A slitting disc hangs in a fork that rocks a few degrees on a 25.4 mm bar. This part joins the fork's two cheeks and takes the spring that presses the disc down. There are six forks in a machine, so 180 a year.

The cheeks are 3 mm mild steel, standing 8.1 apart. Measured from the bar's axis, the spring's line is 42 mm to one side. The cheeks' upper edge there is 22 above the axis, and a fixed holder between them reaches up to 7. The spring is 12 in outside diameter and 8.4 inside, stands on top and pushes with about 100 N. An M5 screw runs down its middle into the holder. That screw stays still while the fork rocks up to 6° about the bar.

The bridge is a spacer, a spring seat and a passage for a screw, so a block sawn from S235 flat bar is enough. Being the same steel as the cheeks, it welds straight in between them.

It is 7.94 mm thick for the 8.1 mm gap, 19 mm long and 12 mm high. It fills the height from 10 to 22 above the bar's axis. That leaves 3 mm over the holder, and brings its top flush with the cheeks. The spring is wider than the gap, so it needs the cheeks' edges as part of its seat.

The screw can't rock with the fork. At 22 mm height and 42 mm out, 6° moves the bridge 22 x sin 6° + 42 x (1 - cos 6°) = 2.5 mm past it. So the hole is a slot, 10 mm long and 5.6 wide, which gives M5 just those 2.5 mm each way. Only 1.2 mm of wall is left beside it, but the cheeks back that up.

The part in build123d (millimetres):

```python
"""Fork bridge. Height is along y, from the underside, which lies 10 above the bar's axis; x = 0 is the spring's line, 42 from that axis, and z runs through the thickness from one cheek's side."""

from build123d import *

T8 = 7.94
T19 = 19.05
BRIDGE_Z = (10, 22)
BRIDGE_SLOT = (4.4, 5.6)
ADD, CUT = Mode.ADD, Mode.SUBTRACT


def block(x, y, z, mode=ADD):
    with Locations((sum(x) / 2, sum(y) / 2, sum(z) / 2)):
        Box(abs(x[1] - x[0]), abs(y[1] - y[0]), abs(z[1] - z[0]), mode=mode)


high, (length, width) = BRIDGE_Z[1] - BRIDGE_Z[0], BRIDGE_SLOT
with BuildPart() as bridge:
    block((-T19 / 2, T19 / 2), (0, high), (0, T8))
    with BuildSketch(Plane.XZ):
        with Locations((0, T8 / 2)):
            SlotCenterToCenter(length, width)
    extrude(amount=-high, mode=CUT)

result = bridge.part
```
